This plate carries a soldering iron's ball guide, which lets the iron give way when it lands. Datum: the tip; x to the right of the iron's axis, y to its rear, z up along it.

- Above, a tilt bracket lies against the plate's left face at x 28.5. Its M4 screws come from the left at y 11 and 25, z 189.5. In front of y 0 the bracket is thicker, out to x 32.7, and this step stands along the plate's front edge from z 178 to 203.
- Guide block: 20 mm wide, 28.9 mm long, centred at y 17, z 131.5. Its mounting face is at x 29.7, with M3 threads on 15 mm (y) × 10 mm (z).
- A stop bar's end also meets the face at x 28.5, with M3 screws from the left at y 15 and 27, z 171.2.
- The rail behind has three screws at y 17. A key must reach those at z 111.5 and 151.5; the middle one, at z 131.5, lies under the block and is tightened before the block goes on.

The guide must run parallel to the iron. Allow 5 N sideways at the tip. 400 a year.

Bracket and stop bar meet the plate at x 28.5, but the guide block sits 1.2 mm deeper. I use that step to line the block up: a channel 1.2 mm deep is milled into a laser-cut 4.76 mm plate of 6061.

The channel is 20.3 mm wide for a 20 mm block. The block is screwed down while pressed against the front flank, which sets it parallel to the iron, and the rear flank stands 0.3 mm clear. The channel runs out at the lower end, so the cutter enters from the edge.

The outline is 38 × 105 mm. The bracket's and stop bar's screws thread into the plate; the block's pass through it. Two 4.5 mm holes let a key through to the rail's outer screws.

At the bracket's screws, 5 N × 189.5 mm over 30 mm of remaining width gives about 8 MPa of bending. The thinner section at the upper key hole sees about the same.

The model, in CadQuery:

```python
"""Adjusting plate."""

import cadquery as cq

CLEAR = {3: 3.4, 4: 4.5, 5: 5.5, 6: 6.6, 8: 9}
PLATE_5 = 4.76
PLATE_6 = 6.35

MGN9C = dict(block=(20, 28.9, 10, 2), holes=(5, 7.5))

CLAMP_HALF = 17
HANGER_X = CLAMP_HALF + 6
ARC_X = HANGER_X + 0.2
ARC_LAP = 5.3
ADJUSTER_X, ADJUSTER = ARC_X + ARC_LAP, (0, 38, 98, 203)
# The holes are placed by (y, z).
TONGUE_SCREWS = [(y, 189.5) for y in (11, 25)]
FLOAT_RANGE = (0, 5)
FLOAT_Y = 17
FLOAT_Z = 131.5
FLOAT_CHANNEL = (1.2, 160)
FLOAT_ROOM = 0.3
POST_SCREWS = [
    (FLOAT_Y + a * MGN9C["holes"][1], FLOAT_Z + b * MGN9C["holes"][0]) for a in (-1, 1) for b in (-1, 1)
]
ADJUSTER_HOLES = [(FLOAT_Y, FLOAT_Z + u) for u in (-20, 20)]
IRON_POST = (8, 2, 32, 163)
GRIP_LOW = 80
FLOAT_STOP = IRON_POST[3] + FLOAT_RANGE[1]
FLOAT_STOP_SCREWS = [(y, FLOAT_STOP + PLATE_6 / 2) for y in (15, 27)]


def pad(u0, u1, v0, v1, r, thick):
    """A plate with rounded corners, from the adjuster's inner face outward."""
    return (
        cq.Workplane("YZ", origin=(ADJUSTER_X, 0, 0))
        .moveTo((u0 + u1) / 2, (v0 + v1) / 2)
        .rect(u1 - u0, v1 - v0)
        .extrude(thick)
        .edges("|X")
        .fillet(r)
    )


def channel(wide, top):
    """A part of the float's guide is screwed down against the front flank, which lines it up with the iron; the rear flank stands clear."""
    return pad(FLOAT_Y - wide / 2, FLOAT_Y + wide / 2 + FLOAT_ROOM, GRIP_LOW, top, 3.3, FLOAT_CHANNEL[0])


result = (
    pad(*ADJUSTER, 1, PLATE_5)
    .cut(channel(MGN9C["block"][0], FLOAT_CHANNEL[1]))
    .pushPoints(TONGUE_SCREWS)
    .circle(4 / 2)
    .cutThruAll()
    .pushPoints(FLOAT_STOP_SCREWS)
    .circle(3 / 2)
    .cutThruAll()
    .pushPoints(POST_SCREWS)
    .circle(CLEAR[3] / 2)
    .cutThruAll()
    .pushPoints(ADJUSTER_HOLES)
    .circle(CLEAR[4] / 2)
    .cutThruAll()
)
```
